- Sits on the upper end of a hanging motor's shaft. It keeps the rotor from dropping out, and holds a bearing's preload spring compressed.
- Datum: the shaft's end face, on the axis.
- Shaft: 12 mm steel, flat end 11 mm across, with an M4 thread in its centre.
- Spring: wave ring, 15.8 mm outside, 12.3 mm inside. It stands on the bearing's inner ring, 2.5 mm below the shaft's end, and must be 2.5 mm high when fitted, where it gives 30 N.
- Bearing: only its inner ring, 15.8 mm across, turns with the shaft; the seal outside must not be touched.
- Further load: the rotor's weight, 13 N in a 3 g landing.
- Up to 3,600 rpm. 600 a year.

The shaft's end already sets the spring's height, so this piece needs only one flat face that rests on the shaft and reaches out over the spring. A plain ring does both. Screwed down hard on the steel, it leaves 2.5 mm for the spring, whatever the torque.

At 15 mm across it bears on the inner two thirds of the spring's width, yet stays inside the bearing's inner ring, clear of the seal. The hole is 4.5 mm for an M4 screw. At 2 mm thick it is far stronger than it needs to be: 43 N in shear round the 11 mm shaft end is 0.6 MPa.

A round ring runs true at 3,600 rpm without balancing. It is turned from 7075 bar and parted off, with its outer edges broken.

The part in build123d (millimetres):

```python
"""Shaft retainer."""

from build123d import *

CLEAR = {2: 2.4, 3: 3.4, 4: 4.5, 5: 5.5, 6: 6.6}
BEARING_RING = 15.8
RETAINER_T = 2


def half_section(outside, inside=None, along=Axis.Z):
    """What is revolved for a turned piece, from lists of (diameter, place along the axis)."""
    inside = inside or [(0, outside[0][1]), (0, outside[-1][1])]
    points = [(d / 2, 0, s) if along == Axis.Z else (s, 0, d / 2) for d, s in outside + inside[::-1]]
    return Face(Wire.make_polygon(points))


def ring(d, bore, high):
    """Outline of a turned ring with broken edges."""
    return [(d - 0.4, 0), (d, 0.2), (d, high - 0.2), (d - 0.4, high)], [(bore, 0), (bore, high)]


RETAINER = ring(BEARING_RING - 0.8, CLEAR[4], RETAINER_T)
outline = RETAINER

with BuildPart() as piece:
    revolve(half_section(*outline))

result = piece.part
```
